- Swings one finger of a robot's gripper. One version must serve both the motor's side and the follower's side.
- Datum: its turning axis; z up, toward a gear that lies on its top.
- Fastens to the gear with three M3 screws from below, on a 15 mm circle.
- Finger pivot: 50 mm from the axis.
- Bushes, pressed in from below at the pivot and, on the follower's side, at the axis: body 5.54, 6 long overall, with a flange 9.5 x 0.75.
- A fixed plate lies 0.75 mm below.
- The twin crank turns on an axis 26 mm away. A parallel link, 10 mm wide, runs 18 mm away when the gripper is shut.
- Swings from -1° to 80°. At worst, if one finger is blocked, it carries 5 N m and a pull of 390 N along its length.
- Lint and dust; 200 a year.

With only 0.75 mm below, no screw head may stand out. The three M3 holes are therefore countersunk, and need a round root to hold them. Its radius of 11.5 mm covers the heads, leaves 3 mm between the two cranks, and 1.5 to the parallel link when shut.

The arm is 10 mm wide, enough to back the 9.5 mm bush flange, and 5 thick. The bush then stands 0.25 mm proud on top, so a pivot screw can't pinch the link.

Both ends have the same 5.5 mm bore with a lead-in, so one piece serves either side.

With one finger blocked, the pivot sees 5 N m / 50 mm = 100 N across the arm and 390 N along it. Just beyond the root the two add up to about 53 MPa, which 7075 carries easily. A 20 x 4 mm slot lightens the middle; its thin sides see some 90 MPa, still low. The link is flat, so it is milled from plate from both sides and anodised.

The model, in CadQuery:

```python
"""Crank link."""

import cadquery as cq

CLEARANCE = {2.5: 2.9, 3: 3.4, 4: 4.5, 5: 5.5, 6: 6.6, 8: 9}
SINK = 2.24  # ISO 10642 head, in thread diameters
LEAD_IN = 0.3
SERVO_BOLT_R = 7.5
CRANK_L = 50
LINK_T = 5
GRIP_BUSH = 5.5

link = (
    cq.Workplane("XY")
    .center(CRANK_L / 2, 0)
    .slot2D(CRANK_L + 10, 10)
    .extrude(LINK_T)
    .union(cq.Workplane("XY").circle(11.5).extrude(LINK_T))
    .edges("|Z")
    .edges("<X")
    .fillet(4)
)

link = link.cut(
    cq.Workplane("XY").center(CRANK_L / 2 + 3, 0).slot2D(20, 4).extrude(LINK_T)
)

# A bore that fits, with its lead-in.
link = (
    link.faces("<Z")
    .workplane(origin=(0, 0, 0))
    .pushPoints([(0, 0), (CRANK_L, 0)])
    .cskHole(GRIP_BUSH, GRIP_BUSH + 2 * LEAD_IN, 90)
)

link = (
    link.faces("<Z")
    .workplane(origin=(0, 0, 0))
    .polarArray(SERVO_BOLT_R, 60, 360, 3)
    .cskHole(CLEARANCE[3], SINK * 3, 90)
)

result = link
```
